Four lamps show which way a toy quadcopter is facing. Each needs a window that also places its LED board: 400,000 a year, the same front and rear.

Measure from the centre of the lamp, on the outer edge of the body's beam, in mm. The opening has round ends and is 18.6 × 5.8; half of it lies in each body shell. Behind it stand two ribs, 10.7 to either side, with slots from 1.35 to 3.35 behind the edge. The board goes into the same slots behind the window. It is 23 × 5.6 × 0.8, with 1.3 mm holes 9.8 to either side of the centre and a small LED in the middle of its front.

The lamp should be seen from the side as well as from ahead. It gets knocked when the toy hits furniture. No tools or glue on the line, please.

Knocks and clear light point to polycarbonate, injection moulded.

The window is 18.4 × 5.6 mm, 0.1 mm smaller all round than its opening. It stands 1.1 mm proud of the beam, so light also leaves sideways, and its front edge is rounded by 1.2 mm. Behind the 1 mm front it is hollow, 2.55 mm deep, which gives the LED its room.

At the back it widens to 23 mm, with ears 1 mm thick. Ears and board together are 1.8 mm and drop into the 2 mm slots. The ears are wider than the opening, so once the shells close the window can't come out, and it needs neither glue nor screw.

Two pegs of 1.12 mm reach through the board's holes. They line up board and window, which keeps the LED in the middle.

The part in OpenSCAD (millimetres):

```openscad
// Lens.

$fn = 96;
eps = 0.01;

DRAFT = 1;
LENS_L = 18.4;
LENS_H = 5.6;
LENS_PROUD = 1.1;
LENS_SUNK = 1.45;
LENS_WALL = 1;
LENS_FILLET = 1.2;
LAMP_BOARD_L = 23;
LAMP_PEG_X = 9.8;
LAMP_PEG_D = 1.3;
BOARD_T = 0.8;

LAMP_BACK = LENS_SUNK + LENS_WALL + BOARD_T;

back = -LENS_SUNK - LENS_WALL;

function lean(height, draft = DRAFT) = abs(height) * tan(draft);

// Round boss along z: d across, from its free end up to root. lead chamfers the free end.
module peg(d, free, root, lead) {
    rotate_extrude()
        polygon([
            [0, free], [d / 2 - lead, free], [d / 2, free + lead],
            [d / 2, root], [0, root]
        ]);
}

// Hull of the children at both end centres of the lens's slot shape.
module slot_ends() {
    x = (LENS_L - LENS_H) / 2;
    hull()
        for (side = [-1, 1])
            translate([side * x, 0, 0])
                children();
}

module lens_body() {
    r = LENS_H / 2;
    slot_ends()
        rotate_extrude()
            polygon([
                [0, back],
                [r, back],
                for (i = [0 : 24])
                    let (a = i * 90 / 24)
                        [r - LENS_FILLET + LENS_FILLET * cos(a),
                         LENS_PROUD - LENS_FILLET + LENS_FILLET * sin(a)],
                [0, LENS_PROUD]
            ]);
}

module cavity() {
    r = LENS_H / 2 - LENS_WALL;
    depth = LENS_PROUD + LENS_SUNK;
    slot_ends()
        translate([0, 0, back - eps])
            cylinder(h = depth + eps, r1 = r + lean(eps), r2 = r - lean(depth));
}

module lens() {
    difference() {
        union() {
            lens_body();
            translate([-LAMP_BOARD_L / 2, -LENS_H / 2, back])
                cube([LAMP_BOARD_L, LENS_H, LENS_WALL]);
        }
        cavity();
    }
    for (x = [-LAMP_PEG_X, LAMP_PEG_X])
        translate([x, 0, 0])
            peg(LAMP_PEG_D - 0.18, -LAMP_BACK, back + eps, lead = 0.15);
}

lens();
```
